End stop for a carriage on a linear rail, two per machine, 120 a year. It stands on the end of the steel rail support, right beside the rail's end. Datum is the support's top. There are two M5 threads 15 mm apart across the rail, 6 mm from the support's end. The stop holds a urethane bumper, 17 mm in diameter with an M4 stud 7 mm long, whose axis lies along the rail 34 mm up, where it meets the carriage. The rail begins 13 mm from the support's end. If the drive fails at full speed, the bumper passes on about 2 kN. Nothing may stand out beyond the support's end.

The blow tips the block: 2,000 N at 34 mm is 68 N m, held by screws only 6 mm from the heel. That is 68 / 0.006 = 11.3 kN, or 5.7 kN a screw. An M5 screw of class 12.9 can be tightened well above this; an M4 would have little left.

I mill the block from 6061-T6, 28 x 12 x 44 mm. The 12 mm fills the room before the rail and leaves 1 mm. At the foot the bending stress is about 68,000 / 657 = 104 N/mm², under half the yield.

The screws run down through the whole block, with heads sunk 6 mm in 9.5 mm counterbores. The bumper's M4 thread passes between them and keeps 2.75 mm of metal to each screw hole. The top at 44 mm just covers the bumper.

The part in CadQuery (millimetres):

```python
"""Tall stop."""

import cadquery as cq

CLEAR = {2.5: 2.9, 3: 3.4, 4: 4.5, 5: 5.5, 6: 6.6, 8: 9}
COUNTERBORE = {2.5: 5, 3: 6, 4: 7.5, 5: 9.5}
TALL_STOP_RECESS = 6
STOP_W, STOP_T, STOP_PITCH = 28, 12, 15
TALL_STOP_H = 44
TALL_BUMPER_Z = 34
TALL_STOP_SCREW = 5

height = TALL_STOP_H
bumper_z = TALL_BUMPER_Z
screw = TALL_STOP_SCREW
recess = TALL_STOP_RECESS

block = (
    cq.Workplane("XY")
    .box(STOP_W, STOP_T, height, centered=(True, True, False))
    .faces(">Z")
    .workplane(origin=(0, 0, height))
    .rarray(STOP_PITCH, 1, 2, 1)
    .cboreHole(CLEAR[screw], COUNTERBORE[screw], recess)
    .faces(">Y")
    .workplane(origin=(0, STOP_T / 2, bumper_z))
    .hole(4)
)

result = block
```
